The cook pushes a tomato slicer's carriage with this handle. Datum: carriage top z = 0, board centreline y = 0, x rearward; mm.

- Carriage: a flat plate ending at x = −13. M6 screws rise from it at (−25.5, 3) and (−25, −33.5). It has drain holes at (−26.5, −11) and (−38.5, −30).
- Hand shield: a sheet under the handle, its top at z = 0, on M4 screws at (9.5, 0) and (86, 0).
- Pusher plates: above z = 3.9, their rear edge at x = −36.5 from y = 10 to −9.5, then slanting to (−89, −40).
- Blades: at the end of the stroke their edges lie 3.5 behind a line through (−41, 10) at 30° to x, from z = 1.4 up.
- A fixed grip for the other hand then reaches x = 14, at z = 101 to 108.

The push is 150 N forward at x = 100, z = 59.5. Wet, greasy hands; 8,000 a year.

Head, arm and grip in one piece suit a die casting, in A380. It parts on its flat underside, and a slide on each side forms the grip.

The head takes both M6 screws in 13 mm of thread. It is shaped around the pusher plates, and its front corner is cut parallel to the blades, about 3 mm short of their edges. It is hollow from below to avoid a heavy lump, and the carriage's holes drain it.

The arm is a 7.5 mm thick flange with a rib up to 19.5 mm. At 150 N it sees about 150 × 53/375 = 21 MPa, far below the alloy's 160 MPa yield.

The grip rises from the arm's rear end, with about 85 mm for the palm. At the end of the stroke it stays some 55 mm behind the fixed grip, which leaves room for knuckles. It is 19 mm thick, with a 7.5 mm recess in each side that saves metal and gives wet fingers an edge.

The model, in CadQuery:

```python
"""Handle. The carriage top, z = 0 in the brief, is at z = GUIDE_TOP = 90.5 here; x and y are the brief's."""

from math import cos, radians, tan
import cadquery as cq

DRAFT = 2
CORE = {4: 3.3, 5: 4.2, 6: 5}  # tap drills
BOARD_TOP = 85.5
GUIDE_T = 5
GUIDE_TOP = BOARD_TOP + GUIDE_T
HANDLE_T, FLANGE_Z, SPINE_T, SPINE_TOP, HEAD_TOP = 19, 98, 5.5, 110, 112.5
HEAD_X, HEAD_Y, GRIP_X, WING_X, WING_Y = -18, (-40, 11), 60, 26.5, -36
HEAD_SHAPE = [(HEAD_X, HEAD_Y[1], 3), (-26.5, HEAD_Y[1], 6), (-35, 6, 4), (-35, -13, 4), (-49, -21, 5), (-49, HEAD_Y[0], 9), (HEAD_X, HEAD_Y[0], 3)]
HEAD_ROOM = [(-22, -3, 2.5), (-31, -3, 2.5), (-31, -15.5, 4), (-45, -23.5, 2.5), (-45, -36, 5), (-31.5, -36, 2.5),
             (-31.5, -27.5, 4), (-22, -27.5, 2.5)]
GRIP_SHAPE = [(GRIP_X, GUIDE_TOP - 1, 0), (103.5, GUIDE_TOP - 1, 10), (106, 134, 80), (95, 174, 70), (95, 197.5, 2.5),
              (69.5, 195.5, 2.5), (69.5, 176, 70), (82, 126, 50), (82, 113, 6), (GRIP_X, FLANGE_Z, 0)]
RECESS_SHAPE = [(99, 98.5, 3.5), (101, 133.5, 75), (90.5, 173.5, 75), (90.5, 193, 6), (74, 192, 6), (74.5, 176.5, 65),
                (86.5, 126.5, 55), (86, 98.5, 6)]
RECESS_DEEP, MARK_D, MARK_DEEP = 7.5, 7.5, 0.3
MARKS = [(77, -HANDLE_T / 2, 99.5), (82.3, RECESS_DEEP - HANDLE_T / 2, 180)]  # shallow round marks on the grip's near side
HANDLE_SCREWS, HANDLE_THREAD = [(-25.5, 3), (-25, -33.5)], 13
SMALL_SCREWS, SMALL_THREAD, BOSS_D = [(9.5, 0), (86, 0)], 8, 10


def outline(corners, z=0, inset=0):
    """A wire at height z from anticlockwise corners (x, y, radius), drawn in by the inset."""
    points = [cq.Vector(x, y) for x, y, _ in corners]
    path = cq.Workplane(origin=(0, 0, z))
    for i, (_, _, r) in enumerate(corners):
        u = (points[i] - points[i - 1]).normalized()
        v = (points[(i + 1) % len(points)] - points[i]).normalized()
        along = u + v
        corner = points[i] + cq.Vector(-along.y, along.x) * (inset / (1 + u.dot(v)))
        if r:
            r += -inset if u.cross(v).z > 0 else inset
        turn = u.getAngle(v)
        start = corner - u * (r * tan(turn / 2))
        path = path.lineTo(start.x, start.y) if i else path.moveTo(start.x, start.y)
        if r:
            middle = corner + (v - u).normalized() * (r / cos(turn / 2) - r)
            end = corner + v * (r * tan(turn / 2))
            path = path.threePointArc((middle.x, middle.y), (end.x, end.y))
    return path.close().val()


def oblong(x0, x1, y0, y1, r=0):
    return [(x0, y0, r), (x1, y0, r), (x1, y1, r), (x0, y1, r)]


def drafted(place, shape, depth, angle=DRAFT, edge=0):
    """Corners, or a diameter, drawn out from a place with draft, and rounded at the far end."""
    inset = depth * tan(radians(angle))
    if isinstance(shape, list):
        solid = cq.Solid.makeLoft([outline(shape), outline(shape, depth, inset)], True)
    else:
        solid = cq.Solid.makeCone(shape / 2, shape / 2 - inset, depth)
    block = cq.Workplane(obj=solid)
    if edge:
        block = block.faces(">Z").edges().fillet(edge)
    return cq.Workplane(obj=block.val().moved(place))


def joined(body, block, above, radius):
    """The body with a block added, and the edges where they meet rounded, but for those on the floor."""
    def seam(edge):
        middle = edge.positionAt(0.5)
        point = cq.Vertex.makeVertex(*middle.toTuple())
        return middle.z > above + 0.1 and all(point.distance(part.val()) < 0.001 for part in (body, block))

    return body.union(block).edges().filter(seam).fillet(radius)


def drill_depth(size, thread):
    return thread + 1.6 * (size - CORE[size])


def tapped(size, thread):
    """A blind thread up from z = 0, and the drilled hole above it."""
    core, depth = CORE[size] / 2, drill_depth(size, thread)
    return (
        cq.Workplane("XZ")
        .polyline([(0, -0.2), (0, depth + core * tan(radians(20))), (core, depth), (core, thread), (size / 2, thread), (size / 2, -0.2)])
        .close()
        .revolve(360, (0, 0), (0, 1))
    )


as_cast = False

floor, half = cq.Location((0, 0, GUIDE_TOP)), HANDLE_T / 2
side = half - 0.1  # the arm stands a little inside the grip's sides
flange = [(HEAD_X - 3, side, 0), (HEAD_X - 3, WING_Y, 0), (WING_X, -side, 5), (GRIP_X + 8, -side, 0), (GRIP_X + 8, side, 0)]

handle = drafted(floor, oblong(HEAD_X - 3, 84, -SPINE_T / 2, SPINE_T / 2), SPINE_TOP - GUIDE_TOP, DRAFT, 1.5)
handle = handle.union(drafted(cq.Location((*SMALL_SCREWS[0], GUIDE_TOP)), BOSS_D, SPINE_TOP - GUIDE_TOP + 0.3, DRAFT, 1))
handle = joined(handle, drafted(floor, flange, FLANGE_Z - GUIDE_TOP, 1.5, 1), GUIDE_TOP, 1)
handle = joined(handle, drafted(floor, HEAD_SHAPE, HEAD_TOP - GUIDE_TOP, 1.5, 1.5), GUIDE_TOP, 0.8)

# the grip, with a recess in each side
grip = (
    drafted(cq.Location(cq.Plane.named("XZ")), GRIP_SHAPE, half, 1.5)
    .faces("<Y").edges().filter(lambda e: e.Center().x > GRIP_X + 1).fillet(0.8)
    .intersect(cq.Workplane(origin=(GRIP_X, 0, GUIDE_TOP)).box(200, 200, 200, centered=(True, True, False)))
    .mirror("XZ", union=True)
)
handle = handle.union(grip)
recess = drafted(cq.Location(cq.Plane.named("XZ", (0, half, 0))), RECESS_SHAPE, RECESS_DEEP, 4, 1.5)
handle = handle.cut(recess).cut(recess.mirror("XZ"))
for at in MARKS:
    handle = handle.cut(cq.Workplane("XZ", origin=at).circle(MARK_D / 2).extrude(MARK_DEEP, both=True))

# cored from below
under = cq.Workplane(cq.Plane((GRIP_X, 0, FLANGE_Z - 4.5), (3, 0, 2), (2, 0, -3))).rect(200, 200).extrude(100)
heel = (
    drafted(floor, oblong(GRIP_X + 4, 81, 4 - half, half - 4, 3), 17, 3)
    .intersect(under)
    .edges().filter(lambda e: e.BoundingBox().zmin > GUIDE_TOP + 1).fillet(1)
)
handle = handle.cut(heel)
handle = handle.cut(drafted(floor, HEAD_ROOM, HEAD_TOP - GUIDE_TOP - 4, 2.5, 1.5))
for at in HANDLE_SCREWS:
    handle = handle.cut(drafted(cq.Location((*at, GUIDE_TOP)), CORE[6] - 0.3, HANDLE_THREAD + 4, 1.5))
for at in SMALL_SCREWS:
    handle = handle.cut(drafted(cq.Location((*at, GUIDE_TOP)), CORE[4] - 0.3, SMALL_THREAD + 0.5, 1.5))

if not as_cast:
    for at in HANDLE_SCREWS:
        handle = handle.cut(tapped(6, HANDLE_THREAD).translate((*at, GUIDE_TOP)))
    for at in SMALL_SCREWS:
        handle = handle.cut(tapped(4, SMALL_THREAD).translate((*at, GUIDE_TOP)))

result = handle
```
